- Carries two circuit boards back to back in the middle of a robotic hand's forearm.
- Spans two sheet walls whose inner faces are 87.6 mm apart; one M3 x 10 screw comes through each 1.2 mm wall, on the bar's axis.
- Each board hangs on hexagon standoffs with M3 studs 4 mm long, at x ±15 from the middle, on the front and on the back.
- Twisting strings pass in front and behind. At full stroke the closest ones leave 10.9 mm between them.
- Loads are small: the boards' weight, and plugs pushed in by hand.
- Ten a year.

Nothing in this job needs a shaped part, so I take 10 x 6 mm aluminium flat bar, saw it to 87.6 mm, and drill and tap it in a jig.

The 10 mm lies front to back. It leaves about 0.5 mm to the nearest string on each side, so a wider bar would soon touch. Two 4 mm studs that meet in one cross hole still have 2 mm between their ends. The holes at x ±15 can therefore be tapped right through, once for both boards.

The 6 mm height leaves 1.5 mm of metal above and below an M3 thread. The end threads are 9.5 mm deep, and the screws reach 8.8 mm into them. Metal threads also stand repeated removal better than printed ones.

CAD program (CadQuery, mm):

```python
"""Board bar. Carries the boards' standoffs between the middle rows of strings"""

import cadquery as cq

PLATE_W = 90
WEB_T = 1.2
INNER_W = PLATE_W - 2 * WEB_T
BOARD_HOLE_X = 15
BAR = 10
BAR_H = 6
M3_DEPTH = 9.5


def cut_ends(piece, d, depth):
    """Holes in both ends of a piece that lies between the side channels."""
    for end in (">X", "<X"):
        piece = piece.faces(end).workplane(origin=(0, 0, 0)).hole(d, depth)
    return piece


piece = cq.Workplane("XY").box(INNER_W, BAR, BAR_H)
piece = cut_ends(piece, 3, M3_DEPTH)
piece = cut_ends(piece, 2.5, M3_DEPTH + 1.5)
piece = (
    piece.faces(">Y")
    .workplane(origin=(0, 0, 0))
    .pushPoints([(BOARD_HOLE_X, 0), (-BOARD_HOLE_X, 0)])
    .hole(3)
)

result = piece
```
